- Carries the walkway along each side of a machine platform, as a cantilever from the main girder.
- Girder: a box section 400 mm high with a 10 mm wall and corners rounded to 15 mm outside. Its outer face is the datum. A cross joist meets its inner face opposite each bracket.
- Edge beam: a box section 200 mm high, with its inner face 540 mm from the girder and its top level with the girder's.
- Deck: 8 mm plate lying on brackets and edge beam.
- Spacing: 600 mm, but 1488 mm at the platform's middle.
- Load: allow 5 kN at the outer end. People at 2 kN/m² on 1.04 x 0.69 m make 1.4 kN; the rest covers deck, edge beam, control boxes and stair.
- Indoors, dusty.
- 960 a year, so each must be quick to make.

With 960 a year, the bracket should be one flat piece with no machining. It is laser-cut from 10 mm S235 and welded between girder and edge beam.

At the girder it is the full 400 mm deep. The girder's corners are rounded, so the bracket touches its side over the middle 370 mm only. Both ends of that contact lie within 5 mm of the girder's horizontal walls, which take the pull and push of the bending moment. A shallower bracket would press its lower edge into the middle of a 10 mm side wall, which gives far more. The joist behind carries the load onward.

Stress is low: 5000 x 540/(10 x 370²/6) = 12 N/mm² at the root, counting only the 370 mm that touch the girder.

The moment falls toward the outer end, so the lower edge slopes up and the depth drops to 240 mm at 510 mm out. The last 30 mm is 200 mm deep, to match the edge beam. The top edge is straight and level, and supports the deck over the whole 540 mm.

CAD program (FreeCAD, mm):

```python
"""Wing bracket."""

import FreeCAD as App
import Part
from FreeCAD import Vector

FAR = Vector(0, 1, 0)
PLATFORM_X = 1950
CORE_X = 1260
GIRDER = (200, 400, 10)
EDGE_BOX = (150, 200, 5)
WING_W = PLATFORM_X - CORE_X
WING_KNEE = (510, 160)


def profiled(outline, start, end):
    """A plate cut to an outline."""
    points = [Vector(x, start, z) for x, z in outline]
    face = Part.Face(Part.makePolygon(points + points[:1]))
    return face.extrude(FAR * (end - start))


def wing_outline(wide):
    step = GIRDER[1] - EDGE_BOX[1]
    return [(0, 0), WING_KNEE, (WING_KNEE[0], step), (wide, step), (wide, GIRDER[1]), (0, GIRDER[1])]


result = profiled(wing_outline(WING_W - EDGE_BOX[0]), -5, 5)
Part.show(result)
```
